A drone's folding arm is held open or shut by two face cams pressed together by a spring. One cam is fixed in the body. This is the other: it turns with the arm and slides along the hinge pin.

Datum: the fixed cam's flat face, z up.

- The fixed cam is 9 mm across. Two grooves cross its full diameter, 121° apart. Each is 1.6 mm deep with a 0.6 mm floor; its sides rise at 55° for 0.65 mm, then at 30° to the face.
- The arm stops with its length 5.5° short of each groove's centre. There the cam must still press on a 55° side.
- The pin is 4 mm across.
- The arm's pocket is 9.2 mm round, with two keyways 3.2 mm wide reaching 5.9 mm from the axis, on a line square to the arm's length. Its roof is at z = 9 mm.
- The spring, 8.4 mm outside, pushes with 40 to 53 N and needs 5 mm at its shortest.
- Holding torque 0.35 N m; greased.
- 120,000 a year.

The cam works as a ridge riding in and out of grooves under 53 N, so it needs a hard face and an accurate slope. At 120,000 a year, pressing and sintering gives both without machining, in a sinter-hardening steel; plain sintered steel stays too soft.

The body is a 9 mm disc, 2 mm thick, with two 3 mm keys reaching 5.8 mm. At 0.35 N m the keys' flanks see roughly 16 MPa, which a plastic pocket can bear. The back is flat for the spring.

One ridge crosses the full diameter, square to the keys so that it lies along the arm, 1.6 mm high, with a 0.6 mm tip and 55° flanks to match the grooves. At the stop it touches at the rim and stands 4.5 x sin 5.5° x tan 55° = 0.62 mm above its seated height, just inside the 0.65 mm steep part. The flanks end halfway up in a small flat, which spares the punch a feather edge. Riding on the face, the cam takes 3.6 mm and leaves 5.4 mm for the spring. The 4.1 mm bore slides on the pin.

The part in CadQuery (millimetres):

```python
"""Sliding cam. z = 0 is the disc's underside: 0.62 mm above the fixed cam's flat face at a stop, 1.6 mm above it when the ridge rides on that face."""

import math
import cadquery as cq

CAM_D = 9
SLIDER_H = 2
CAM_KEY = 3
CAM_KEY_R = 5.8
RIDGE = 1.6
RIDGE_TIP = 0.6
CAM_FLANK = 55
PIN_D = 4

FLANK_HALF = RIDGE_TIP / 2 + RIDGE / 2 / math.tan(math.radians(CAM_FLANK))
RIDGE_HALF = FLANK_HALF + 0.2  # each flank ends in a flat, which spares the punch a feather edge


def make_sliding_cam():
    disc = cq.Workplane("XY").circle(CAM_D / 2).extrude(SLIDER_H)
    keys = cq.Workplane("XY").rect(2 * CAM_KEY_R, CAM_KEY).extrude(SLIDER_H).edges("|Z").fillet(0.5)

    right = [
        (RIDGE_TIP / 2, -RIDGE),
        (FLANK_HALF, -RIDGE / 2),
        (RIDGE_HALF, -RIDGE / 2),
        (RIDGE_HALF, 1),
    ]
    left = [(-x, z) for x, z in reversed(right)]
    ridge = (
        cq.Workplane("XZ")
        .polyline(right + left)
        .close()
        .extrude(CAM_D, both=True)
        .intersect(cq.Workplane("XY", origin=(0, 0, -2)).circle(CAM_D / 2).extrude(3))
    )

    return (
        disc.union(keys)
        .union(ridge)
        .faces(">Z")
        .workplane(origin=(0, 0, SLIDER_H))
        .hole(PIN_D + 0.1)
    )


result = make_sliding_cam()
```
